A robot's hand grips with one moving thumb against this fixed part. Four are needed a year.

Datum: the thumb's axis, along y. x runs toward the fingertips, z from the axis toward the palm; mm.
- The grip servo's tail ends at z = 48.1. Its side faces at y = ±17 have M2.5 threads at x = ±11, z = 45.3.
- A brace from the servo ends in a flat face at z = 56, with M2.5 screws at x = 33, y = ±8. It supports the part there.
- The thumb presses objects toward the palm with up to 58 N at x = 108, over a width of y = ±43.
- The thumb's finger, up to 26 wide, must pass through the palm's plane at about x = 133, y = 0.
- Objects weigh up to 0.3 kg.

The finger has to pass where the object is held, so the palm ends in two prongs. They are 22 mm wide and 42 mm apart, which leaves at least 8 mm on each side of the finger. They lean 8 degrees toward the thumb, to keep an object from slipping off the end.

One 2 mm sheet of 6061-T6 makes palm, prongs and the two flanges that grip the servo's sides, folded at 6 mm inside radius. The flanges are 34.2 mm apart inside, 0.2 mm over the servo.

At the brace the moment is 58 N × 75 mm = 4.4 N m. The sheet there is 50 mm wide less two holes, so it sees 145 MPa, where 6061-T6 yields near 275. Between brace and flanges it narrows to 22 mm to clear the folds. That neck relies on the brace: with it firm, about half the moment passes, again near 150 MPa. Four slanted slots lighten the middle.

The part in OpenSCAD (millimetres):

```openscad
// Palm. x runs toward the tips from the middle of the grip servo's tail.
// z = 0 is the palm's back, 58 mm from the thumb's axis, and z runs toward that axis, opposite to the brief's z.

$fn = 128;
eps = 0.01;

THICK = 2;
HARD_BEND = 3;
PLAY = 0.2;  // between a fork or frame and what it straddles; the screws spring it shut
CLEAR = 2.7;  // clearance holes for M2.5
LEDGE = 3.5;  // the mounting flanges lie this far under the two faces

// RX-64
SERVO_LENGTH = 61.1;
SERVO_THICK = 41;
SERVO_NOSE = 13;  // axis to the near end
SERVO_END_ROW = 11;
SERVO_TAIL = SERVO_LENGTH - SERVO_NOSE;
SERVO_FLANGE = SERVO_THICK / 2 - LEDGE;
SERVO_END = SERVO_TAIL - 2.8;  // the two holes across the tail
SERVO_END_RIM = SERVO_END - 3.3;  // a bracket may reach in this far from the tail

PALM_BACK = 58;  // the palm's back from the grip axis
PALM_FLANGE = 19;  // half the length of its flanges
PALM_EDGE = [[26, 23, 4], [55, 32, 30], [84, 43, 10]];  // x, y, fillet radius
PRONG_ROOT = 92;
PRONG_LENGTH = 58;
PRONG_Y = [21, 43];
PRONG_ANGLE = 8;
PALM_CROTCH = 72;
PRONG_HOLES = [26, 37, 48];
PRONG_HOLE = 2.5;
PALM_SLOTS = [[54, 15, 50], [73, 24, 50]];  // x, y, angle
PALM_SLOT = [20, 4];
BRACE_SCREWS = [[33, -8], [33, 8]];

half = SERVO_FLANGE + PLAY / 2;
r = HARD_BEND * THICK;
top = PALM_BACK - SERVO_END_RIM;
prong = (PRONG_Y[1] - PRONG_Y[0]) / 2;

function xy(c) = [c[0], c[1]];
function unit(v) = v / norm(v);

// The arc that rounds corner p between its neighbours a and b.
function fillet(a, p, b, radius) =
    let (
        u = unit(a - p),
        v = unit(b - p),
        h = acos(u * v) / 2,
        centre = p + unit(u + v) * radius / sin(h),
        first = p + u * radius / tan(h) - centre,
        start = atan2(first[1], first[0]),
        turn = sign(cross(v, u)) * (180 - 2 * h),
        n = ceil(abs(turn) * $fn / 360)
    )
    [for (i = [0 : n]) centre + radius * [cos(start + turn * i / n), sin(start + turn * i / n)]];

// A face through corners [x, y, fillet radius]; radius 0 leaves a corner sharp.
module outline(corners) {
    n = len(corners);
    polygon([
        for (i = [0 : n - 1])
            let (c = corners[i])
            each c[2] == 0
                ? [xy(c)]
                : fillet(xy(corners[(i + n - 1) % n]), xy(c), xy(corners[(i + 1) % n]), c[2])
    ]);
}

// Half of a symmetric outline, and its mirror image about the x axis on the way back.
function both_sides(side) = concat(
    side,
    [for (i = [len(side) - 1 : -1 : 0]) if (side[i][1] != 0) [side[i][0], -side[i][1], side[i][2]]]
);

module holes(d, spots) {
    for (p = spots) translate(p) circle(d = d);
}

module slot(size) {
    hull()
        for (s = [-1, 1])
            translate([s * (size[0] - size[1]) / 2, 0]) circle(d = size[1]);
}

// A bend from the edge of a wall at x = 0, up toward +z.
// Children stand on its far edge, with x pointing away from the bend.
module fold(width, angle) {
    outer = r + THICK;
    n = ceil(angle * $fn / 360);
    ahead = eps * [cos(angle), sin(angle)];
    rotate([90, 0, 0])
        linear_extrude(width, center = true)
            polygon(concat(
                [[-eps, 0]],
                [for (i = [0 : n]) let (a = angle * i / n) [outer * sin(a), outer - outer * cos(a)]],
                [[outer * sin(angle), outer - outer * cos(angle)] + ahead,
                 [r * sin(angle), outer - r * cos(angle)] + ahead],
                [for (i = [n : -1 : 0]) let (a = angle * i / n) [r * sin(a), outer - r * cos(a)]],
                [[-eps, THICK]]
            ));
    translate([outer * sin(angle), 0, outer - outer * cos(angle)])
        rotate([0, -angle, 0])
            children();
}

module flange() {
    base = THICK + r;
    linear_extrude(THICK)
        difference() {
            outline([
                [0, -PALM_FLANGE, 0],
                [top - base, -PALM_FLANGE, 2.5],
                [top - base, PALM_FLANGE, 2.5],
                [0, PALM_FLANGE, 0]
            ]);
            holes(CLEAR, [for (s = [-1, 1]) [PALM_BACK - SERVO_END - base, s * SERVO_END_ROW]]);
        }
}

module prong() {
    linear_extrude(THICK)
        difference() {
            hull() {
                polygon([[0, -prong], [1, 0], [0, prong]]);
                translate([PRONG_LENGTH - prong, 0]) circle(prong - 0.5);
            }
            holes(PRONG_HOLE, [for (x = PRONG_HOLES) [x, 0]]);
        }
}

module plate() {
    linear_extrude(THICK)
        difference() {
            outline(both_sides(concat(
                [[-PALM_FLANGE, half - r, 0], [PALM_FLANGE + 3, half - r, 1]],
                PALM_EDGE,
                [[PRONG_ROOT, PRONG_Y[1], 0],
                 [PRONG_ROOT, PRONG_Y[0], 0],
                 [PRONG_ROOT - 5, PRONG_Y[0], 4],
                 [PALM_CROTCH, 0, 6]]
            )));
            holes(CLEAR, BRACE_SCREWS);
            for (p = PALM_SLOTS, s = [-1, 1])
                translate([p[0], s * p[1]]) rotate(s * p[2]) slot(PALM_SLOT);
        }
}

union() {
    for (s = [-1, 1]) {
        rotate([0, 0, s * 90])
            translate([half - r, 0, 0])
                fold(2 * PALM_FLANGE, 90) flange();
        translate([PRONG_ROOT, s * (PRONG_Y[0] + PRONG_Y[1]) / 2, 0])
            fold(2 * prong, PRONG_ANGLE) prong();
    }
    plate();
}
```
